- A robot's lifting arm hinges on two of these, one at each side, between two upright posts.
- Datum: the post's inner face, measured toward the middle.
- Post: 2 mm steel, 17 wide, with a 5.2 hole for an M5 screw that clamps with about 3 kN.
- Arm end: a bronze bush of 8.1 bore in a steel shoe, 24.6 long in all, starting 1.9 from the post. It must stay free to turn when the screw is tight.
- A washer, 15 across and 2 thick, lies under the screw's head, beyond the arm.
- Motion: 0 to 60 degrees, slow. Load: 250 N across each hinge, at the bush's middle.
- Dust, no regular greasing. 300 a year.

A bare M5 screw would either pinch the arm or work loose. This sleeve takes the clamping force, and the arm turns on its outside.

The journal is 8 across and 25.5 long, 0.9 more than the arm's end, so the washer can't grip it. A collar 14 across and 1.6 thick stands on the post and leaves 0.3 before the bush. It fits within the 17 mm post and gives the joint a wide foot.

The 5.2 bore leaves 29 mm² of section, so 3 kN presses it with 103 MPa. The load bends it at the collar by 250 x 12.6 = 3150 N mm, or 76 MPa on 41.3 mm³. That is less than the clamping stress, so the sleeve stays in compression all round.

It is turned from 303 bar, which runs well in bronze and doesn't rust. The free end is slightly tapered to enter the bush.

The part in CadQuery (millimetres):

```python
"""Arm hinge sleeve. z points toward the middle; the journal starts at z = 0, and the post's inner face lies at z = -1.6, under the collar."""

import cadquery as cq

LEAD_IN = 0.4
JOURNAL_D, JOURNAL_BORE, JOURNAL_EDGE, JOURNAL_COLLAR_D = 8, 5.2, 0.2, 14  # the arm hinges on collared sleeves, which M5 screws clamp solid
PIVOT_JOURNAL_L, PIVOT_COLLAR_T = 25.5, 1.6


def turned(*outline):
    """A round piece, from the (radius, z) corners of its half section."""
    return cq.Workplane("XZ").polyline(outline).close().revolve(360, (0, 0), (0, 1))


length = PIVOT_JOURNAL_L
collar = PIVOT_COLLAR_T

r, bore, rim = JOURNAL_D / 2, JOURNAL_BORE / 2, JOURNAL_COLLAR_D / 2
sleeve = turned((bore, -collar), (rim, -collar), (rim, 0), (r, 0), (r, length - 2 * LEAD_IN), (r - JOURNAL_EDGE, length), (bore, length))

result = sleeve
```
